One shape must serve both sides of a bicycle frame, joining the rear dropout to the bottom bracket. Datum: rear axle; z runs toward the bracket, x outward from the wheel's midplane.

- Dropout plate: inner face at x = 55 mm, front end at z = 45 mm.
- Bracket shell: 41.3 mm round, crosswise at z = 507 mm, ending at x = 34 mm.
- Tyre: to x = 20 mm, up to z = 350 mm. Mudguard edge: x = 27 mm at z = 359 to 362 mm.
- Crank end: sweeps past at x = 55.3 mm, z = 325 to 350 mm.
- Chainring: inner face at x = 40.7 mm, from z = 414 mm on.
- A 16 mm wide clamp at z = 88 mm needs a round, straight seat.
- Load: 1.65 kN of compression from the chain.
- Outdoor use in all weathers; 100,000 a year.

The stay has to start wide, pass between mudguard and crank, then dive inside the chainring. A straight tube can't do that, so this is a 19.05 x 1.2 mm S355 tube with four gentle bends of 48 mm radius.

Its rear end is pressed flat to 2.4 mm over 22 mm and lies on the dropout's inner face for welding. It is round again from z = 69 mm and straight to 113 mm, which seats the clamp. Past the crank its centre runs at x = 38 mm, leaving 7.8 mm to the crank and just over 1 mm to the mudguard. It then clears the chainring by 5 mm. The front end is mitred to the shell.

The compression gives 1,650 / 67 = 25 MPa. Where the path lies 11 mm off the straight line between its ends, bending adds 1,650 x 11 / 283 = 64 MPa. All bends lie in one plane, so the same piece turns over for the other side.

The part in CadQuery (millimetres):

```python
"""Chain stay."""

from math import hypot, pi, sin, tan
import cadquery as cq

BRACKET_X, BRACKET_DROP = 503, 64
STAY_WALL = 1.2
SHELL_D = 41.275
CHAIN_STAY_D = 19.05
STAY_BEND = 48
REAR_HALF = 55
STAY_FLAT = 22
CHAIN_STAY_START = 24
CHAIN_STAY_LENGTH = hypot(BRACKET_X, BRACKET_DROP)


def rounded(width, height, r):
    return cq.Sketch().rect(width, height).vertices().fillet(r)


def path(points, r):
    """Straights and arcs through corners (x, z)."""
    spots = [cq.Vector(x, z, 0) for x, z in points]
    line = cq.Workplane("XZ").moveTo(*points[0])
    for before, here, after in zip(spots, spots[1:], spots[2:]):
        a, b = (before - here).normalized(), (after - here).normalized()
        half = a.getAngle(b) / 2
        first = here + a * (r / tan(half))
        middle = here + (a + b).normalized() * (r / sin(half) - r)
        last = here + b * (r / tan(half))
        line = line.lineTo(first.x, first.y).threePointArc((middle.x, middle.y), (last.x, last.y))
    return line.lineTo(*points[-1]).wire()


def flat_end(tip, length, d, wall):
    """The pressed end of a tube."""
    x, y, z = tip
    again = length + 1.2 * d  # where it is round again
    t, w = 2 * wall, pi * (d - wall) / 2 + wall
    flat = rounded(t, w, 0.2)
    full = rounded(d - 0.1, d - 0.1, d / 2 - 0.1)
    slit = rounded(0.35, w - 2 * wall - 0.4, 0.15)
    bore = rounded(d - 2 * wall + 0.1, d - 2 * wall + 0.1, d / 2 - wall)

    end = cq.Workplane("XY", origin=tip).placeSketch(flat).extrude(length)
    flare = (
        cq.Workplane("XY", origin=(x, y, z + length))
        .placeSketch(flat, full.moved(cq.Location(cq.Vector(0, 0, again - length))))
        .loft()
    )
    hollow = (
        cq.Workplane("XY", origin=(x, y, z + length + 1))
        .placeSketch(slit, bore.moved(cq.Location(cq.Vector(0, 0, again - length - 1))))
        .loft()
    )
    return end.union(flare).cut(hollow)


CHAIN_STAY_Y = REAR_HALF - STAY_WALL
ROUND_START = CHAIN_STAY_START + STAY_FLAT + 1.2 * CHAIN_STAY_D
CHAIN_STAY_PATH = [(CHAIN_STAY_Y, ROUND_START), (CHAIN_STAY_Y, 115), (38, 310), (38, 364), (22.5, 428),
                   (16.5, CHAIN_STAY_LENGTH - 10)]  # drawn in for the crank's eye and for the chainring

tube = (
    cq.Workplane("XY", origin=(CHAIN_STAY_Y, 0, ROUND_START))
    .circle(CHAIN_STAY_D / 2)
    .circle(CHAIN_STAY_D / 2 - STAY_WALL)
    .sweep(path(CHAIN_STAY_PATH, STAY_BEND))
)

# the mitre on the tube's end
mitre = cq.Workplane("YZ", origin=(18, 0, CHAIN_STAY_LENGTH)).circle(SHELL_D / 2).extrude(26, both=True)

result = (
    flat_end((CHAIN_STAY_Y, 0, CHAIN_STAY_START), STAY_FLAT, CHAIN_STAY_D, STAY_WALL)
    .union(tube)
    .cut(mitre)
)
```
